Inside a robot's explosion-proof steel hull, a 4 mm aluminium plate with the electronics must stand with its underside 12 mm above the hull floor, so that heat-conducting blocks fit beneath it, and this part holds it at one of six points. At each point the plate has an 8 mm hole, through which an M6 × 12 screw with a 1.6 mm washer comes down from above; the loaded plate weighs about 7 kg and is shaken at up to three times gravity. The hull floor may not be pierced, and the plate must come out again for repair; 720 pieces are needed a year.

Seven kilograms at 3 g over six points is only 34 N each, so height and thread decide this part, not strength. It is a round boss of S235, turned and parted off the bar, and welded to the floor. A bolt from below would pierce a flameproof wall.

Its height is the required 12 mm. The screw reaches 12 − 4 − 1.6 = 6.4 mm into it, so the M6 thread is 8 mm deep. Below that the 5 mm core hole runs on to the floor, which gives the tap room to run out and keeps the screw from bottoming.

The diameter of 20 mm leaves a broad ring of metal round the plate's 8 mm hole and a foot that stands square for welding. The top edge has a 1 mm chamfer. The thread is cut after welding, so heat and spatter cannot spoil it.

The part in FreeCAD (millimetres):

```python
"""Floor boss."""

import FreeCAD as App
import Part
from FreeCAD import Vector

BOSS_D = 20
BOSS_H = 12
BOSS_THREAD_L = 8

boss = Part.makeCylinder(BOSS_D / 2, BOSS_H)
top_edge = [e for e in boss.Edges if abs(e.CenterOfMass.z - BOSS_H) < 1e-4]
boss = boss.makeChamfer(1, top_edge)

boss = boss.cut(Part.makeCylinder(5 / 2, BOSS_H))
boss = boss.cut(Part.makeCylinder(6 / 2, BOSS_THREAD_L, Vector(0, 0, BOSS_H - BOSS_THREAD_L)))

result = boss
Part.show(result)
```
